The rotating shell of a drone's outrunner motor is yours. Measure downward from the face that the propeller's shaft flange sits on.

A 12.04 mm shaft is pressed in from above. Its 30 mm flange lies on your face, under a 34 mm wide propeller hub, and four M3 screws on a 23 mm circle pull hub and flange down. A bonded magnet ring, 80.9 mm outside and 19 high, with its own steel back to carry the flux, must sit from 10 to 29. The fixed windings reach up to 7.5, between radii 26 and 35, and their carrier up to 7, inside radius 22. An 18 mm shim round the shaft must bear on your part's underside at 6. The arm's housing, 84 mm across, has its top at 36 and mustn't be touched.

Top speed is 3,850 rpm, with 105 N of thrust and 6 N·m. The windings heat up and need air. Balance matters, as does low mass. Six motors a craft make 900 a year.

Balance asks for a shape turned true to its shaft, so I turn the bell from 6061-T6 bar and drill it afterwards.

It is 84 mm across, flush with the housing, and 35 mm high, which leaves 1 mm underneath. The bore is 81 mm, so the wall round the magnets is 1.5 mm. Above them it steps in to 78 mm, and that shoulder sets the ring at 10 mm without a jig.

The floor is 3 mm thick, 1.5 mm above the windings. In the middle it rises to 6 mm, which gives length to the shaft's press fit and to the four M3 threads. The screws clamp the shaft's flange on this seat, so the propeller's tilting load needn't pass through the press fit.

Six 13 mm holes at radius 27 let air through over the windings and save weight.

The model, in CadQuery:

```python
"""Bell. z runs up from the arm's axis; the face under the shaft's flange is at z = 39."""

import math
import cadquery as cq

SIDES = (0, 60, 120, 180, 240, 300)  # angles of the air holes
LEAD_IN = 0.5
ROOT_R = 17
HUB_W = 2 * ROOT_R
PROP_PCD = 23
POD_D = 84
BEARING_6901 = (12, 24, 6)
BELL_Z0 = 4
BELL_FLOOR = 33
BELL_TOP = 36
BELL_SEAT = 39
BELL_BORE = 81
MAGNET_Z = 10
MAGNET_H = 19
VENT = (27, 13)


def turned(angle, x, y=0):
    """The point x, y turned about the vertical axis."""
    c, s = math.cos(math.radians(angle)), math.sin(math.radians(angle))
    return (x * c - y * s, x * s + y * c)


def lathe(profile):
    """A turned piece from its half section: (radius, length) corners."""
    return cq.Workplane("XZ").polyline(profile).close().revolve(360, (0, 0), (0, 1))


PROP_BOLTS = [turned(a, PROP_PCD / 2) for a in (45, 135, 225, 315)]
SHAFT_D = BEARING_6901[0]
BELL_OUTSIDE = [
    (POD_D / 2 - LEAD_IN, BELL_Z0),
    (POD_D / 2, BELL_Z0 + LEAD_IN),
    (POD_D / 2, BELL_TOP - 2),
    (POD_D / 2 - 2, BELL_TOP),
    (HUB_W / 2 + 1, BELL_TOP),
    (HUB_W / 2, BELL_SEAT),
]
BELL_INSIDE = [
    (SHAFT_D / 2 + LEAD_IN, BELL_SEAT),
    (SHAFT_D / 2, BELL_SEAT - LEAD_IN),
    (SHAFT_D / 2, BELL_FLOOR),
    (BELL_BORE / 2 - 1.5, BELL_FLOOR),
    (BELL_BORE / 2 - 1.5, MAGNET_Z + MAGNET_H),
    (BELL_BORE / 2, MAGNET_Z + MAGNET_H),
    (BELL_BORE / 2, BELL_Z0 + LEAD_IN),
    (BELL_BORE / 2 + LEAD_IN, BELL_Z0),
]
VENTS = [turned(a, VENT[0]) for a in SIDES]

bell = (
    lathe(BELL_OUTSIDE + BELL_INSIDE)
    .copyWorkplane(cq.Workplane("XY", origin=(0, 0, BELL_SEAT)))
    .pushPoints(PROP_BOLTS)
    .hole(3, BELL_SEAT - BELL_FLOOR)
    .pushPoints(VENTS)
    .hole(VENT[1], BELL_SEAT - BELL_FLOOR)
)

result = bell
```
